Please design the fixed journal on which the undriven end of a washing roller turns at 250 rpm.

It is screwed to the inner face of an end cap, our datum, with z toward the roller. The cap is 5 mm thick and has a round pilot 35.9 mm in diameter and 1.5 mm high. Three countersunk M5 × 16 screws come through it on a 48 mm circle, one of them at the top. The roller's flat end, 76 mm across, turns at z = 12. A sealed bearing, 35 × 47 × 7 mm, lies flush in that end and must be held there by its inner ring.

Take 120 N across the axis, which covers half of the 171 N that the brush can push with and half the roller's weight. Water and grit are always present. The need is 400 a year.

The load is small: 120 N at the bearing's middle, 15.5 mm from the cap, makes under 2 N m. The interfaces therefore set the sizes. I turn the part from 6061-T6 bar and tap the flange in a jig.

The journal is 35.01 mm in diameter, a light press fit for the inner ring, which must not creep in wet grit. A 38.5 mm shoulder at z = 12 touches only that ring and sets the roller's place. The journal runs 0.5 mm past the bearing and ends in a chamfer that leads the ring on; the whole part is 20 mm long.

The flange is 58 mm across, enough for the 48 mm screw circle. Its 11 mm thickness uses all the thread that a 16 mm screw has left behind the cap, and keeps 1 mm of air to the turning roller. A 36 mm recess, 6 mm deep, fits over the pilot and centres the part.

The model, in OpenSCAD:

```openscad
// Idle stub.

$fn = 96;

B6807 = [35, 47, 7];
LEAD = 0.5;  // lead-in chamfer
JOURNAL_FIT = 0.01;
HEAD_X = 600;
CAP_WALL = 5;
SEGMENTS = 12;
SEGMENT_L = 96;
BRUSH_X = SEGMENTS * SEGMENT_L / 2;
CUSHION_FITTED = 4;
PLUG_X = BRUSH_X + CUSHION_FITTED;
PLUG_FLANGE = 3;

// the stubs on which the roller runs
HUB_D = 58;
HUB_FLANGE = 11;
HUB_COLLAR_D = 38.5;
HUB_RECESS = [36, 6];
HUB_PCD = 48;
HUB_SEAT = HEAD_X - CAP_WALL - PLUG_X - PLUG_FLANGE;

eps = 0.01;

module ring_of(pcd, count, start = 0) {
    for (k = [0 : count - 1])
        rotate(start + 360 * k / count)
            translate([pcd / 2, 0, 0])
                children();
}

HUB_R = (B6807[0] + JOURNAL_FIT) / 2;
HUB_TOP = HUB_SEAT + B6807[2];
HUB_FOOT = [
    [HUB_D / 2, 0],
    [HUB_D / 2, HUB_FLANGE],
    [HUB_COLLAR_D / 2, HUB_FLANGE],
    [HUB_COLLAR_D / 2, HUB_SEAT],
    [HUB_R, HUB_SEAT]
];
HUB_HOLLOW = [
    [0, HUB_RECESS[1]],
    [HUB_RECESS[0] / 2, HUB_RECESS[1]],
    [HUB_RECESS[0] / 2, LEAD],
    [HUB_RECESS[0] / 2 + LEAD, 0]
];
IDLE_STUB = concat(HUB_FOOT, [
    [HUB_R, HUB_TOP + LEAD],
    [HUB_R - LEAD, HUB_TOP + 2 * LEAD],
    [0, HUB_TOP + 2 * LEAD]
]);

module stub() {
    difference() {
        rotate_extrude()
            polygon(concat(IDLE_STUB, HUB_HOLLOW));
        ring_of(HUB_PCD, 3, 90)
            translate([0, 0, -eps])
                cylinder(d = 5, h = HUB_FLANGE + 2 * eps);
    }
}

stub();
```
